A mains fan needs an insulating housing for its three supply poles, in the upper left corner between its flanges. Datum: the fan's axis.

- Duct radius 39.8 mm, widening to 42 mm over the last 3 mm before each flange; flanges 32 mm apart; flat left side of the fan at 39.7 mm.
- An M4 screw, fitted afterwards, runs parallel to the axis, 50.56 mm out at 45°. It is the only fixing.
- Fan and housing together pass a 92 mm square opening.
- Poles: brass blocks 18 x 6 x 6 mm with a 3.1 mm bore, centred 2.4 mm above the underside. Each has two M3 screws 13.2 mm apart; heads 4 mm across, tops 9.1 mm above the underside.
- Supply cores up to 2.5 mm² come from below; the fan's leads leave at the other end.
- A 2.5 mm tie must carry the cable's weight.
- 250 V: 3 mm through air, 4 mm along surfaces. No 12 mm finger touches a screw.
- V-0, 60 °C. 50,000 a year.

The screw's place rules the height. The duct's crown and the screw leave 8.8 mm between them, and the blocks take 6. I put a 1 mm floor below and a roof above, which stays closed under an open saddle for the screw. About 1.4 mm of nylon stays between screw and blocks, and the screw traps the body against the duct, on which it stands with two feet.

PA6 V0 fills such thin walls and is tough; injection moulding with two slides forms tunnels and funnels. The blocks slide in from the lead end, and their own screws then lock them. They lie 3 mm inside both ends, which gives the insulation distances. Funnels narrow from 4.8 to 2.9 mm, so cores enter the bores without catching.

The screw heads sit 2.7 mm down wells under 5 mm wide, out of a finger's reach.

A 1.3 mm tongue is cranked down the fan's left side, 1.5 mm off it, so a tie passes behind its 7 mm neck.

The part in build123d (millimetres):

```python
"""Terminal body. The origin lies 39.9 mm from the fan's axis on the 45° line to the screw, midway between the flanges.
x points to the end where the fan's leads leave, y runs parallel to the axis, z points away from it."""

from math import radians, sqrt, tan
from build123d import *

DRAFT, ROOT_R = 1, 0.5
FAN = 80
FAN_PITCH = 71.5
DUCT_R = 39.8
PAD_SUNK = 0.3
SCREW_D = 4
DIAGONAL = FAN_PITCH / sqrt(2)
POLE_PITCH, INSERT_L, INSERT_W, INSERT_H, WIRE_BORE, BORE_Z = 8, 18, 6, 6, 3.1, 2.4
CLAMP_PITCH = 13.2
BODY_L, BODY_W, BODY_H, BODY_WALL, BODY_FLOOR, PLAY = 24, 25.6, 12.8, 1.2, 1, 0.1
WELL_D, TOWER_D, FLUTE_L, FLUTE_W, FOOT_X = 4.7, 7.2, 6.6, 1.2, 9  # the wells keep a finger off the screws
FUNNEL_D = 4.8
TONGUE_T, CRANK_R, TIE_GAP = 1.3, 3, 1.5  # the tongue stands off the fan's left pad, so that a tie passes behind it
TIE_X, TIE_SLOT, TIE_NECK, TIE_W, TIE_END = -34, 3.2, 7, 12, -39  # its neck, for a tie 2.5 wide, leaves the supply's cores room to fan out
BODY_R = DUCT_R + PLAY
CRANK_X = BODY_R - sqrt(2) * (FAN / 2 - PAD_SUNK + TIE_GAP + TONGUE_T)
PASS_Z = DIAGONAL - BODY_R
ROOF = BODY_FLOOR + INSERT_H + PLAY + BODY_WALL


def terminal_cells():
    """Three tunnels for the inserts, open toward the fan's leads."""
    with BuildPart() as cells:
        with BuildSketch(Plane.YZ.offset(-INSERT_L / 2)), Locations((0, BODY_FLOOR)), GridLocations(POLE_PITCH, 0, 3, 1):
            Rectangle(INSERT_W + PLAY, INSERT_H + PLAY, align=(Align.CENTER, Align.MIN))
        extrude(amount=(INSERT_L + BODY_L) / 2, taper=-DRAFT / 2)
    return cells.part


def terminal_funnels():
    """They lead the supply's cores into the bores."""
    with BuildPart() as funnels:
        with Locations(Plane.YZ.offset(-BODY_L / 2)), Locations((0, BODY_FLOOR + BORE_Z)), GridLocations(POLE_PITCH, 0, 3, 1):
            Cone(FUNNEL_D / 2, WIRE_BORE / 2 - PLAY, (BODY_L - INSERT_L) / 2, align=(Align.CENTER, Align.CENTER, Align.MIN))
    return funnels.part


def terminal_tongue():
    """Lies under the supply's cores and is cranked down the fan's side, where the installer ties the cable to its neck."""
    root, shoulder = -FOOT_X - BODY_WALL, TIE_X + TIE_SLOT
    with BuildPart() as tongue:
        with BuildSketch(Plane.XZ):
            with BuildLine():
                FilletPolyline((root, 0), (CRANK_X, 0), (TIE_END, TIE_END - CRANK_X), radius=CRANK_R)
                offset(amount=TONGUE_T, side=Side.LEFT)
            make_face()
        extrude(amount=BODY_W / 2, both=True)
        with BuildSketch():
            edge = [(root, BODY_W / 2), (CRANK_X, BODY_W / 2), (shoulder, TIE_W / 2), (TIE_END, TIE_W / 2)]
            Polygon(*edge, *[(x, -y) for x, y in edge[::-1]], align=None)
            with Locations((TIE_X, 0)), GridLocations(0, TIE_NECK + TIE_W, 1, 2):
                RectangleRounded(TIE_SLOT, TIE_W, ROOT_R, mode=Mode.SUBTRACT)
        extrude(amount=TIE_END, mode=Mode.INTERSECT)
    return tongue.part


with BuildPart() as body:
    with BuildSketch(Plane.XZ):
        Rectangle(BODY_L, ROOF, align=(Align.CENTER, Align.MIN))
        with GridLocations(2 * FOOT_X + BODY_WALL, 0, 2, 1):  # feet on the duct
            Rectangle(BODY_WALL, BODY_R - sqrt(BODY_R**2 - FOOT_X**2), align=(Align.CENTER, Align.MAX))
    extrude(amount=BODY_W / 2, both=True)
    add(terminal_tongue())
    with BuildSketch(Plane.XY.offset(ROOF)):
        RectangleRounded(CLAMP_PITCH + TOWER_D, 2 * POLE_PITCH + TOWER_D, TOWER_D / 2 - 0.5)
    extrude(amount=BODY_H - ROOF, taper=DRAFT)
    with BuildSketch(Plane.XY.offset(ROOF)), GridLocations(CLAMP_PITCH + TOWER_D, POLE_PITCH, 2, 2):
        SlotOverall(2 * FLUTE_L, FLUTE_W)
    extrude(amount=BODY_H - ROOF, taper=-DRAFT, mode=Mode.SUBTRACT)
    with Locations((0, 0, ROOF / 2)), GridLocations(CLAMP_PITCH, POLE_PITCH, 2, 3):
        Cone(WELL_D / 2 - 0.05, WELL_D / 2 + 0.1, BODY_H - ROOF / 2, align=(Align.CENTER, Align.CENTER, Align.MIN), mode=Mode.SUBTRACT)
    with BuildSketch(Plane.XZ), Locations((0, PASS_Z)):  # saddle for the fan screw
        r, lean = SCREW_D / 2 + PLAY, BODY_H * tan(radians(DRAFT))
        Circle(r)
        Polygon((-r, 0), (r, 0), (r + lean, BODY_H), (-r - lean, BODY_H), align=None)
    extrude(amount=BODY_W / 2, both=True, mode=Mode.SUBTRACT)
    add([terminal_cells(), terminal_funnels()], mode=Mode.SUBTRACT)

result = body.part
```
